We need 4,000 of these a year to close the inner side of a wheel hub motor on an indoor robot and carry one of the wheel's two bearings. Measured inward along the axle from the motor's middle, the turning drum ends at 22 mm with a 118 mm bore, a 144 mm flange and six M4 threads on a 67 mm radius; the 17 x 35 x 10 bearing sits from 17 to 27 mm and must locate the wheel both ways, and a 17 x 30 x 7 shaft seal sits from 29 to 36 mm. Windings reach 17.5 mm beyond a radius of 36 mm, the chassis begins at 30 mm outside a radius of 25 mm, and a fixed block stands at 39 mm. At worst the bearing brings 700 N radially and 270 N along the axle, at up to 143 rpm.

The cover has to centre a bearing on the drum, so its accurate faces are few and all round. I die cast it in A380 and turn the bearing seat, seal bore, spigot and joint face in the lathe; at 4,000 a year the die replaces a lot of cutting from solid.

A spigot 3 mm high enters the drum's 118 mm bore with 0.06 mm of play. The bearing's outer ring sits between a shoulder at 27 mm and a circlip in a 37 mm groove at 17 mm, so it holds the wheel in both directions. At 700 N the seat sees only 700 / (35 × 10) = 2 MPa.

The web is 3.5 mm thick and the rim 4 mm. That puts the outer face at 26 mm, 4 mm short of the chassis. Only the narrow seal boss goes further, to 36 mm, which leaves 3 mm to the fixed block. Six 4.5 mm holes take the screws.

The part in FreeCAD (millimetres):

```python
"""Motor cover. The origin is the motor's middle, on the axle; inward is toward -Z, so the brief's 22 mm is z = -22."""

import math

import FreeCAD as App
import Part
from FreeCAD import Vector

CLEAR = {3: 3.4, 4: 4.5, 5: 5.5, 6: 6.6, 8: 9}  # clearance holes by screw
DRUM_BORE = 118
DRUM_FLANGE_R = 72
DRUM_FACE_Z = -22
COVER_T = 4
COVER_SCREW_R = 67
COVER_SCREWS = 6
INNER_BEARING, INNER_BEARING_Z = (17, 35, 10, 22.8), -27  # 6003; a circlip holds each of its rings against a shoulder, so that it locates the wheel both ways
SEAL_Z = -36
SEAL_OD = 30  # outer diameter, of the housing's bore
BORE_CLIP_GROOVE, BORE_CLIP_GROOVE_W = 37, 1.6


def section(points):
    """A half section through (radius, z) or (radius, z, corner radius), to revolve about Z. The last corner is sharp."""
    corners = [Vector(p[0], 0, p[1]) for p in points]
    edges = []
    last = corners[-1]
    for i, p in enumerate(points):
        corner = corners[i]
        if len(p) > 2:
            radius = p[2]
            back = (corners[i - 1] - corner).normalize()
            ahead = (corners[(i + 1) % len(corners)] - corner).normalize()
            half = back.getAngle(ahead) / 2
            start = corner + back * (radius / math.tan(half))
            middle = corner + (back + ahead).normalize() * (radius / math.sin(half) - radius)
            end = corner + ahead * (radius / math.tan(half))
            edges.append(Part.LineSegment(last, start).toShape())
            edges.append(Part.Arc(start, middle, end).toShape())
            last = end
        else:
            edges.append(Part.LineSegment(last, corner).toShape())
            last = corner
    return Part.Face(Part.Wire(edges))


INNER_SEAT = INNER_BEARING[1] / 2 - 0.01
COVER_Z, COVER_BOSS_R, SPIGOT_R, SPIGOT_H = DRUM_FACE_Z - COVER_T, INNER_SEAT + 4.5, DRUM_BORE / 2 - 0.03, 3
COLLAR_Z = INNER_BEARING_Z + INNER_BEARING[2]
COVER_TOP_Z = COLLAR_Z + 4
cast = False

boss_top, spigot_top = COVER_TOP_Z, DRUM_FACE_Z + SPIGOT_H
if cast:  # with stock in the bores, and on the spigot and its face
    bores = [(SEAL_OD / 2 + 0.5, SEAL_Z), (SEAL_OD / 2 - 0.8, SEAL_Z + 1.3), (SEAL_OD / 2 - 0.4, INNER_BEARING_Z + 0.5), (INNER_SEAT - 0.8, INNER_BEARING_Z + 0.5, 0.6), (INNER_SEAT - 0.4, boss_top)]
    spigot = [(SPIGOT_R + 0.4, spigot_top), (SPIGOT_R + 0.6, DRUM_FACE_Z + 0.5, 0.6), (DRUM_FLANGE_R, DRUM_FACE_Z + 0.5)]
else:
    bores = [(SEAL_OD / 2 + 0.5, SEAL_Z), (SEAL_OD / 2, SEAL_Z + 0.5), (SEAL_OD / 2, INNER_BEARING_Z), (INNER_SEAT, INNER_BEARING_Z), (INNER_SEAT, boss_top - 0.5), (INNER_SEAT + 0.5, boss_top)]
    spigot = [(SPIGOT_R - 0.5, spigot_top), (SPIGOT_R, spigot_top - 0.5), (SPIGOT_R, DRUM_FACE_Z), (DRUM_FLANGE_R, DRUM_FACE_Z)]
profile = section([*bores, (COVER_BOSS_R - 0.4, boss_top), (COVER_BOSS_R, DRUM_FACE_Z - 0.5, 1), (SPIGOT_R - 3.2, DRUM_FACE_Z - 0.5, 1), (SPIGOT_R - 3, spigot_top), *spigot,
                   (DRUM_FLANGE_R - 0.15, COVER_Z), (COVER_BOSS_R - 0.5, COVER_Z, 1), (SEAL_OD / 2 + 3.5, SEAL_Z)])
cover = profile.revolve(Vector(0, 0, 0), Vector(0, 0, 1), 360)

flat = Part.makeBox(5, 30, 20, Vector(0, -15, -10))  # a flat where the gate is trimmed
flat.rotate(Vector(0, 0, 0), Vector(0, 1, 0), 1.5)
flat.translate(Vector(DRUM_FLANGE_R - 0.3, 0, DRUM_FACE_Z))
cover = cover.cut(flat)

if not cast:
    # groove for a DIN 472 circlip
    cover = cover.cut(Part.makeCylinder(BORE_CLIP_GROOVE / 2, BORE_CLIP_GROOVE_W, Vector(0, 0, COLLAR_Z)))
    for i in range(COVER_SCREWS):
        angle = 2 * math.pi * i / COVER_SCREWS
        position = Vector(COVER_SCREW_R * math.cos(angle), COVER_SCREW_R * math.sin(angle), COVER_Z - 1)
        cover = cover.cut(Part.makeCylinder(CLEAR[4] / 2, COVER_T + 2, position))

result = cover
Part.show(result)
```
